Background: a servo's second compound gear turns above the motor's pinion, on a pin carried by a fixed hood. The hood rises into the gear from below. Sizes in mm; z from the gear's underside.

- Pin: hardened, fixed, 1.5 across.
- Hood: 6.2 across up to z 1.7, but cut back to about 1.6 from the axis on the driver's side, where the driver's wheel passes; then a 3.2 boss to z 4.6, which carries the gear.
- Upper thrust face: z 9.95. Total end float 0.2.
- Driver: 10-tooth pinion, module 0.3, 20°, shift +0.35, centres 9, up to z 2.2. Ratio 5:1.
- Driven: 35-tooth wheel, module 0.4, shift -0.35, centres 9, z 6.6 to 9.6. Ratio 3.5:1.
- Between them, on the same neighbouring axis, a 7.4 pinion turns from z 2.3 to 6.6.
- Below, on that axis too, the driver's own wheel, 14.2 across, reaches under the gear with its top at z -0.5.
- Case wall 8.0 from the axis at its nearest.
- Load: 54 mN m at a 6 V stall; about 510 rpm free on 4.8 V.
- Quantity: 200,000 a year.

The hood occupies the middle of the wheel, so the gear cannot have a plain hub there. A bell covers the hood instead: 6.8 mm inside, 8.8 mm outside, with its ceiling at z 4.7, 0.1 mm above the boss.

The 50-tooth wheel stands round the bell's foot. It is 1.8 mm wide, to stay below the neighbouring pinion, and 15.4 mm across. The 10-tooth pinion rises from the ceiling to z 9.85, and a 1.54 mm bore runs through it, which gives the gear almost 5 mm of bearing on the pin.

At stall the small teeth push with 54 mN m / 2 mm = 27 N, so the moulding is of glass-filled nylon. The pinion is shifted outward by 0.35 module to match its wheel, and its roots are fully rounded.

Three gates enter at the foot of the bell's wall, in wells 0.3 mm deep that keep their stubs off the parts below.

The part in CadQuery (millimetres):

```python
"""Second gear, built up from its underside at z = 0.

GEAR_1_Z, GEAR_2_Z, PAD_Z and BELL_Z are heights above the servo's bottom; the gear's underside is at GEAR_2_Z, 23.7."""

import math
import cadquery as cq

DRAFT = 1
END_FLOAT, FACE_GAP = 0.2, 0.5  # along a stack of gears, and between wheels that overlap
LEAD_IN, ROOT_R = 0.3, 0.3


class Teeth:
    def __init__(self, count, shift, thinning, addendum=1, dedendum=1.25):
        self.count, self.shift, self.thinning = count, shift, thinning
        self.addendum, self.dedendum = addendum, dedendum


class Stage:
    def __init__(self, module, centres, face, pinion, wheel):
        self.module, self.centres, self.face = module, centres, face
        self.pinion, self.wheel = pinion, wheel


STAGE_1 = Stage(0.3, 8.25, 1, Teeth(9, 0.4, 0.02), Teeth(46, -0.4, 0.14))
STAGE_2 = Stage(0.3, 9, 1.8, Teeth(10, 0.35, 0, dedendum=1.3), Teeth(50, -0.35, 0.14))
STAGE_3 = Stage(0.4, 9, 3, Teeth(10, 0.35, 0.06, dedendum=1.3), Teeth(35, -0.35, 0.04))
PRESSURE_ANGLE = 20


def tan(degrees):
    return math.tan(math.radians(degrees))


GEAR_1_Z = 22.2  # the wheels' undersides
GEAR_2_Z = GEAR_1_Z + STAGE_1.face + FACE_GAP
PAD_Z = 33.65
BELL_BORE, BELL_D, BELL_Z, BELL_T = 6.8, 8.8, 28.4, 1.1  # gear 2's hub covers the hood
GEAR_BORE = 1.54
GATES = 3
GATE_WELL = 1.6
GATE_SINK = 0.3
GEAR_2_GATE_R = 4.7
GEAR_2_H = PAD_Z - END_FLOAT / 2 - GEAR_2_Z


def post(d, z0, z1, draft=DRAFT, foot_r=0.0, tip_r=0.0):
    """A round boss or core pin, d across at z0, that narrows upward to z1; its foot may be blended and its tip rounded."""
    blend_z = z0 + foot_r
    profile = cq.Workplane("XZ").moveTo(0, z0).lineTo(d / 2 + foot_r, z0)
    if foot_r:
        inset = foot_r * (1 - math.sqrt(0.5))
        profile = profile.threePointArc((d / 2 + inset, z0 + inset), (d / 2, blend_z))
    pin = profile.lineTo(d / 2 - (z1 - blend_z) * tan(draft), z1).lineTo(0, z1).close().revolve()
    if tip_r:
        pin = pin.faces(">Z").edges().fillet(tip_r)
    return pin


def gear_outline(module, teeth, tooth_at):
    """Involute teeth; each root is one arc, tangent to both flanks. One tooth points tooth_at degrees from +x."""
    alpha, step = math.radians(PRESSURE_ANGLE), math.tau / teeth.count
    pitch_r = module * teeth.count / 2
    base_r = pitch_r * math.cos(alpha)
    tip_r = pitch_r + module * (teeth.addendum + teeth.shift)
    root_r = pitch_r - module * (teeth.dedendum - teeth.shift)

    def involute(angle):
        return math.tan(angle) - angle

    def slope(r):
        return math.acos(min(base_r / r, 1))

    def half_tooth(r):
        at_pitch = (math.pi / 2 + 2 * teeth.shift * math.tan(alpha) - teeth.thinning) / teeth.count
        return at_pitch + involute(alpha) - involute(slope(r))

    def polar(r, angle):
        return r * math.cos(angle), r * math.sin(angle)

    # The flank's foot is where the tangent arc just reaches the root circle
    low, high = root_r, root_r + module
    for _ in range(30):
        foot_r = (low + high) / 2
        half_gap = step / 2 - half_tooth(foot_r)
        floor_r = foot_r * (math.cos(slope(foot_r)) - math.sin(half_gap)) / math.cos(slope(foot_r) + half_gap)
        low, high = (foot_r, high) if floor_r < root_r else (low, foot_r)

    radii = [foot_r + (tip_r - foot_r) * k / 5 for k in range(6)]
    foot_lean, tip_lean = (half_tooth(r) - slope(r) for r in (foot_r, tip_r))
    start = math.radians(tooth_at)
    outline = cq.Workplane("XY").moveTo(*polar(foot_r, start - half_tooth(foot_r)))
    for k in range(teeth.count):
        mid = start + k * step
        rising = [polar(r, mid - half_tooth(r)) for r in radii]
        falling = [polar(r, mid + half_tooth(r)) for r in reversed(radii)]
        outline = (
            outline.spline(rising[1:], tangents=[polar(1, mid - foot_lean), polar(1, mid - tip_lean)], includeCurrent=True)
            .threePointArc(polar(tip_r, mid), falling[0])
            .spline(falling[1:], tangents=[polar(-1, mid + tip_lean), polar(-1, mid + foot_lean)], includeCurrent=True)
            .threePointArc(polar(root_r, mid + step / 2), polar(foot_r, mid + step - half_tooth(foot_r)))
        )
    return outline.close()


def pinion_outline(stage, toward):
    """A tooth points toward the mating wheel."""
    return gear_outline(stage.module, stage.pinion, toward)


def wheel_outline(stage, toward):
    """A gap points toward the mating pinion."""
    return gear_outline(stage.module, stage.wheel, toward + 180 / stage.wheel.count)


def pin_bore(z0, z1):
    """A gear's running bore, with a lead-in below."""
    return (
        cq.Workplane("XZ")
        .polyline([(0, z0), ((GEAR_BORE + LEAD_IN) / 2, z0), (GEAR_BORE / 2, z0 + LEAD_IN), (GEAR_BORE / 2, z1), (0, z1)])
        .close()
        .revolve()
    )


def gate_wells(radius):
    well = post(GATE_WELL, 0, GATE_SINK, 30).val()
    return cq.Workplane("XY").polarArray(radius, 0, 360, GATES).eachpoint(lambda place: well.moved(place))


ceiling = BELL_Z - GEAR_2_Z
gear = (
    wheel_outline(STAGE_2, 0)
    .extrude(STAGE_2.face)
    .union(post(BELL_D, STAGE_2.face, ceiling + BELL_T, foot_r=ROOT_R, tip_r=2 * ROOT_R))
    .union(pinion_outline(STAGE_3, 0).extrude(GEAR_2_H - ceiling).translate((0, 0, ceiling)))
    .cut(post(BELL_BORE, 0, ceiling, tip_r=ROOT_R))
    .cut(pin_bore(ceiling, GEAR_2_H))
    .cut(gate_wells(GEAR_2_GATE_R))
)

result = gear
```
